- Visible cover of a toy robot's left foot, over a separate sole. Children grip it and drop it.
- Datum: the toy's middle on the floor; x to the toy's left, y rearward, mm.
- Sole: rounded rim at height 5, x 7 to 47.5, y -38 to 28. A lip 1.75 inside the rim rises to 6.2.
- A post of the sole, 7.5 across, ends at height 15 at (27, -12). A 2.3 x 8 tapping screw comes up through its end, which is 1.5 thick.
- Leg: 9 wide (x) and 9.2 deep (y), upright, centre (21, 9.6). It is fixed to the sole.
- The round body hangs above: underside 34 high at 15 from the toy's axis, 41 high at 32. In the dance the foot rises 3 toward it and tips 9 degrees, and the body rocks 4 degrees.
- 100,000 a year.

The leg stands in the sole, so the shoe carries only handling loads. A hollow ABS moulding with a 1.5 mm wall is enough. It is open below, and its form narrows upward, so it leaves the mould along one line.

The dome rises 21 mm from the sole's rim. Round the leg stands a collar, cut off at 25 degrees: about 26 mm high on the inner side and 35 mm on the outer. That follows the body's underside. Cut level at 35 mm, its inner edge would already touch the body, which is only 34 mm high there.

The collar's top has a narrow rim round a deck 1 mm lower. The leg passes through it with 0.25 mm of play on each side; that is enough, because foot and leg move together.

One boss comes down to the sole's post at height 15. Its screw enters from below and stays out of sight. The wall's lower edge fits round the sole's lip with 0.25 mm to spare at the rim. The wall leans in as it rises and the lip doesn't, so at the lip's top only about 0.05 mm is left at the toe. That is too little for two mouldings: the lip's outside must lean in by 0.2 mm at its top before they are made.

The part in FreeCAD (millimetres):

```python
"""Left shoe."""

import FreeCAD as App
import Part
from FreeCAD import Vector
from math import cos, radians, sin, tan

THIN = 1.5
PIN_DRAFT, LEAD_IN = 0.6, 0.3
PLAY = 0.25
PILOT_D = 1.8
BOSS_D = 4.8
SCREW_L = 8
GRIP, PILOT_DEPTH = SCREW_L - THIN, SCREW_L - THIN + 0.8
SHOE_OUTLINE = [(24, -38), (36, -34.5), (44.5, -24.5), (47.5, -10), (46, 5), (41.5, 19), (33, 27), (22, 28), (12.5, 23.5), (8, 13), (7, 0), (7, -14), (8.6, -27.5), (14.5, -35.8)]
SHOE_APEX, SHOE_DOME, SHOE_FULLNESS, SOLE_TOP = (21.5, 6.5), 21.2, 0.8, 5
COLLAR_ROWS = [(8, 9.6, 39, -4, 21.6), (40, 12.4, 30.2, 0.4, 19)]  # z, x from and to, y from and to
COLLAR_TOP, COLLAR_SLOPE, COLLAR_DIP, COLLAR_BLEND = 30.8, 25, 8, 3
COLLAR_LIP, COLLAR_RECESS = 0.8, 1  # the rim's flat, and how far the deck lies under it
SHOE_SCREW = (27, -12)
SHOE_SEAT = 15
MODULE = 0.5
CRANK_TEETH = 36
THROW = 3
LEG_W = 9
LEG_FRONT = 7.8
LEG_BACK = 14.2
SHIN_FRONT = 5


def centres(teeth, other):
    return MODULE * (teeth + other) / 2


CRANK_X = centres(CRANK_TEETH, CRANK_TEETH)
LEG_X, LEG_Y = CRANK_X + THROW, (LEG_FRONT + LEG_BACK) / 2


def slope(angle):
    return tan(radians(angle))


def cone(x, y, z0, z1, d0, d1):
    return Part.makeCone(d0 / 2, d1 / 2, abs(z1 - z0), Vector(x, y, z0), Vector(0, 0, z1 - z0))


def post(x, y, root, tip, d):
    """A drafted post along z, d across at its tip."""
    return cone(x, y, tip, root, d, d + 2 * abs(root - tip) * slope(PIN_DRAFT))


def lead_in(x, y, mouth, floor, d):
    return cone(x, y, mouth, mouth + (LEAD_IN if floor > mouth else -LEAD_IN), d + 2 * LEAD_IN + 0.1, d - 0.1)


def cored_hole(x, y, mouth, floor, d):
    """A drafted hole along z with a lead-in, d across at its floor."""
    return post(x, y, mouth, floor, d).fuse(lead_in(x, y, mouth, floor, d + 2 * abs(floor - mouth) * slope(PIN_DRAFT)))


def pilot_hole(x, y, mouth, floor, d=PILOT_D):
    """A cored hole for a tapping screw, d across in the middle of the screw's grip."""
    return cored_hole(x, y, mouth, floor, d - (2 * abs(floor - mouth) - GRIP) * slope(PIN_DRAFT))


def shin(grow, z0, z1):
    """The left leg's section, drawn up from z0 to z1."""
    box = Part.makeBox(LEG_W + 2 * grow, LEG_BACK - SHIN_FRONT + 2 * grow, z1 - z0, Vector(LEG_X - LEG_W / 2 - grow, SHIN_FRONT - grow, z0))
    upright = [e for e in box.Edges if e.BoundBox.ZLength > (z1 - z0) / 2]
    return box.makeFillet(grow, upright)


def shoe_outline(z, inset=0, size=1):
    """The left shoe's outline at a height, set in and then shrunk toward its apex."""
    apex, corners = Vector(*SHOE_APEX, 0), [Vector(*p, 0) for p in SHOE_OUTLINE]
    points = []
    for before, p, after in zip(corners[-1:] + corners[:-1], corners, corners[1:] + corners[:1]):
        inward = Vector(before.y - after.y, after.x - before.x, 0).normalize()
        points.append(apex + (p + inward * inset - apex) * size + Vector(0, 0, z))
    curve = Part.BSplineCurve()
    curve.interpolate(Points=points, PeriodicFlag=True, Parameters=[float(k) for k in range(len(points) + 1)])
    return Part.Wire([curve.toShape()])


def collar_outline(wall, z, x0, x1, y0, y1):
    centre = Vector((x0 + x1) / 2, (y0 + y1) / 2, z)
    rx, ry = (x1 - x0) / 2 - wall, (y1 - y0) / 2 - wall
    if rx >= ry:
        major, minor = Vector(rx, 0, 0), Vector(0, ry, 0)
    else:
        major, minor = Vector(0, ry, 0), Vector(-rx, 0, 0)
    return Part.Wire([Part.Ellipse(centre + major, centre + minor, centre).toShape()])


def collar_top(wall):
    normal = Vector(-slope(COLLAR_SLOPE), -slope(COLLAR_DIP), 1)
    return App.Placement(Vector(LEG_X, LEG_Y, COLLAR_TOP - wall), App.Rotation(Vector(0, 0, 1), normal))


def shoe_form(wall):
    """The left shoe: a dome over the sole, and a collar cut off aslant."""
    angles = [4 + 8.2 * k for k in range(11)]
    rise = [(sin(radians(t)) - sin(radians(angles[0]))) / (1 - sin(radians(angles[0]))) for t in angles]
    sections = [shoe_outline(SOLE_TOP + (SHOE_DOME - wall) * h, wall, (cos(radians(t)) / cos(radians(angles[0]))) ** SHOE_FULLNESS) for t, h in zip(angles, rise)]
    dome = Part.makeLoft(sections, True, False, False, 8)

    collar = Part.makeLoft([collar_outline(wall, *row) for row in COLLAR_ROWS], True, True, False, 8)
    above = Part.makeBox(120, 120, 60, Vector(-60, -60, 0))
    above.Placement = collar_top(1.1 * wall + COLLAR_RECESS if wall else 0)
    collar = collar.cut(above)
    if not wall:
        top = max(collar.Faces, key=lambda f: f.CenterOfMass.z)
        collar = collar.makeFillet(0.9, top.Edges)

    form = dome.fuse(collar)
    if not wall:
        side = max(form.Faces, key=lambda f: f.Area)
        form = form.makeFillet(COLLAR_BLEND, [e for e in side.Edges if min(v.Z for v in e.Vertexes) > SOLE_TOP + 1])
    return form


x, y = SHOE_SCREW
shoe = shoe_form(0)

# the deck, sunk inside the collar's rim
top = max([f for f in shoe.Faces if isinstance(f.Surface, Part.Plane)], key=lambda f: f.CenterOfMass.z)
base, middle = collar_top(0).Base, top.CenterOfMass
normal = collar_top(0).Rotation.multVec(Vector(0, 0, 1))
rim = top.OuterWire.discretize(Number=321)[:-1]
lip = []
for k in range(0, 320, 20):
    inward = normal.cross(rim[k + 1] - rim[k - 1]).normalize()
    if inward.dot(middle - rim[k]) < 0:
        inward = inward * -1
    p = rim[k] + inward * COLLAR_LIP
    lip.append(p + normal * normal.dot(base - p))
curve = Part.BSplineCurve()
curve.interpolate(Points=lip, PeriodicFlag=True)
deck = Part.Face(Part.Wire([curve.toShape()]))
shoe = shoe.cut(deck.translated(Vector(0, 0, -COLLAR_RECESS)).extrude(Vector(0, 0, 2 * COLLAR_RECESS)))

# the hollow, with the screw's boss left standing in it
shoe = shoe.cut(shoe_form(THIN).cut(post(x, y, 30, SHOE_SEAT, BOSS_D - 0.1)))
shoe = shoe.cut(pilot_hole(x, y, SHOE_SEAT, SHOE_SEAT + PILOT_DEPTH))
shoe = shoe.cut(shin(PLAY, 25, 40))

result = shoe
Part.show(result)
```
